After a stator slot is wound, something must close it, so that no wire reaches the rotor or the tooth tips.

- The slot is already lined. Between the liner's legs the sides open outward at 10° each from the centre line and are 7.3 mm apart at 37 mm from the motor's axis.
- The liner's legs end at 31.25 mm from the axis, just under the tooth tips; between the tips is a 2.5 mm mouth.
- Stack 110 mm long; the liner stands 3 mm out at each end.
- The part enters lengthwise together with the coils and must overlap the liner.
- It should leave the 58 wires, 47.4 mm² with enamel, as much room as it can.
- 400 V, about 140 °C, varnished in place.
- Annual need: 36,000, at 18 per motor.

A solid wedge would fill the top of the slot, where wires could lie. I bend a strip of 0.3 mm polyester laminate into a U instead, so the wires can fill its inside.

The back is round, with a radius of 3.1 mm. It reaches up to 31.25 mm from the axis, 0.05 mm short of the tooth tips, and runs smoothly into both legs. The curve bridges the 2.5 mm mouth as an arch, stiffer than a flat strip of the same thickness.

The legs lie against the liner's inside and reach 37 mm from the axis, a straight overlap of about 3 mm. A wire would have to creep round that lap to reach iron. The length is 116 mm, the same as the lined slot, so the overlap holds to both ends.

The strip is die-cut flat and formed hot over a mandrel.

CAD program (CadQuery, mm):

```python
"""Slot wedge. A U that closes the slot inside the liner's legs."""

from math import cos, radians, sin, tan
import cadquery as cq

STACK_L = 110
SLOTS = 18
TOOTH_W = 5
SLOT_TOP_R = 31.2
SLOT_PITCH = 360 / SLOTS
LINER_T, CUFF, SLOT_PLAY = 0.3, 3, 0.05  # liners and wedges slide in with this play, which the varnish fills
LINED, LINER_TOP_R = SLOT_PLAY + LINER_T, SLOT_TOP_R + SLOT_PLAY
WEDGE_T, WEDGE_END_R = 0.3, 37  # the wedge's legs lap 3 inside the liner
WEDGE_CENTRE_R = (LINER_TOP_R - TOOTH_W / 2 - LINED) / (1 - sin(radians(SLOT_PITCH / 2)))  # its round back meets the top of the slot
LINER_L = STACK_L + 2 * CUFF


def polar(radius, angle):
    return radius * cos(radians(angle)), radius * sin(radians(angle))


def slot_half_width(radius, inset=0):
    half = radians(SLOT_PITCH / 2)
    return radius * tan(half) - (TOOTH_W / 2 + inset) / cos(half)


def wedge_profile(inset, end):
    """A round back between the liner's legs, as far as the radius end, less inset all round."""
    back_r, far = WEDGE_CENTRE_R - LINER_TOP_R - inset, slot_half_width(end, LINED + inset)
    x, y = polar(back_r, 90 + SLOT_PITCH / 2)
    return (
        cq.Workplane("XY", origin=(0, 0, -CUFF))
        .moveTo(WEDGE_CENTRE_R + x, y)
        .lineTo(end, far)
        .lineTo(end, -far)
        .lineTo(WEDGE_CENTRE_R + x, -y)
        .threePointArc((WEDGE_CENTRE_R - back_r, 0), (WEDGE_CENTRE_R + x, y))
        .close()
    )


result = (
    wedge_profile(0, WEDGE_END_R)
    .extrude(LINER_L)
    .cut(wedge_profile(WEDGE_T, WEDGE_END_R + 1).extrude(LINER_L))
)
```
